A small outrunner motor hangs under a quadcopter's frame, and this is its fixed part. All depths count down from the mounting face. Three M1.4 screws on a 6.6 mm circle reach 1.5 mm deep. Two ball bearings, 4 mm outside and 2 mm wide, stand on the axis with a 1.5 mm spacer between their outer rings; a shaft collar meets the lower one at 5.9 mm. The stator stack has a 4.84 mm bore and lies from 3.4 to 5.5 mm, with its coils starting at 2.8 mm. A 2.4 mm washer on the shaft turns inside the top 0.4 mm. The rotor pushes up with 1 N, and the stator reacts 4.8 mN m. Four go in each craft, 3,200 a year, in dry air.

Bearings and stator must share one axis to keep a small air gap even, so I turn the tube and the bearing bore in one chucking, from 6061-T6 bar. The flange is then milled, drilled and tapped, and the part is anodised.

The tube is 4.8 mm outside, which leaves 0.02 mm all round for glue under the stack. A 5.1 mm neck ends at 3.4 mm and forms the shoulder on which the stack sits. The bearing seat is 4.02 mm: the wall is only 0.39 mm and a press fit would pinch such small balls, so the rings are bonded. At the top a lip 0.4 mm thick with a 3.3 mm bore catches the upper outer ring. It holds the rotor's push even if the glue lets go.

The flange is 1.6 mm thick, enough for the full 1.5 mm of screw, and leaves 1.2 mm above the coils. It has three lobes round the threads and is hollow between them to save weight.

The part in CadQuery (millimetres):

```python
"""Motor base."""

from math import cos, radians, sin, sqrt
import cadquery as cq

MOTOR_PCD = 6.6  # the whoop motor pattern: 3 x M1.4 on 6.6
MOTOR_HOLE_START = 60
BASE_T, BASE_LOBE_R, BASE_WAIST_R, NECK_D, TUBE_D, LIP_D, LIP_T = 1.6, 1.45, 12, 5.1, 4.8, 3.3, 0.4
BEARING_D = 4
BEARING_SEAT = BEARING_D + 0.02  # bonded: a press fit would pinch such small balls
STATOR_TOP = -3.4
TUBE_END = -5.9


def polar(radius, angle):
    return radius * cos(radians(angle)), radius * sin(radians(angle))


def turned(points):
    return cq.Workplane("XZ").polyline(points).close().revolve(360, (0, 0), (0, 1))


def trefoil(lobe_r, waist_r):
    """Three lobes round the motor screws, joined by hollow arcs."""
    pitch_r = MOTOR_PCD / 2
    reach = pitch_r / 2 + sqrt((lobe_r + waist_r) ** 2 - 0.75 * pitch_r**2)

    def touch(lobe, waist):
        centre = cq.Vector(*polar(pitch_r, lobe))
        return centre + (cq.Vector(*polar(reach, waist)) - centre).normalized() * lobe_r

    start = touch(MOTOR_HOLE_START, MOTOR_HOLE_START - 60)
    sketch = cq.Workplane("XY").moveTo(start.x, start.y)
    for a in range(MOTOR_HOLE_START, 360, 120):
        sketch = sketch.threePointArc(polar(pitch_r + lobe_r, a), touch(a, a + 60))
        sketch = sketch.threePointArc(polar(reach - waist_r, a + 60), touch(a + 120, a + 60))
    return sketch.close()


MOTOR_HOLES = [polar(MOTOR_PCD / 2, MOTOR_HOLE_START + 120 * k) for k in range(3)]

tube = turned([(0, -BASE_T), (NECK_D / 2, -BASE_T), (NECK_D / 2, STATOR_TOP), (TUBE_D / 2, STATOR_TOP), (TUBE_D / 2, TUBE_END + 0.1), (TUBE_D / 2 - 0.1, TUBE_END), (0, TUBE_END)])
bore = turned([(0, 0), (LIP_D / 2, 0), (LIP_D / 2, -LIP_T), (BEARING_SEAT / 2, -LIP_T), (BEARING_SEAT / 2, TUBE_END + 0.1), (BEARING_SEAT / 2 + 0.1, TUBE_END), (0, TUBE_END)])

result = (
    trefoil(BASE_LOBE_R, BASE_WAIST_R)
    .extrude(-BASE_T)
    .union(tube)
    .cut(bore)
    .pushPoints(MOTOR_HOLES)
    .hole(1.4, BASE_T)
)
```
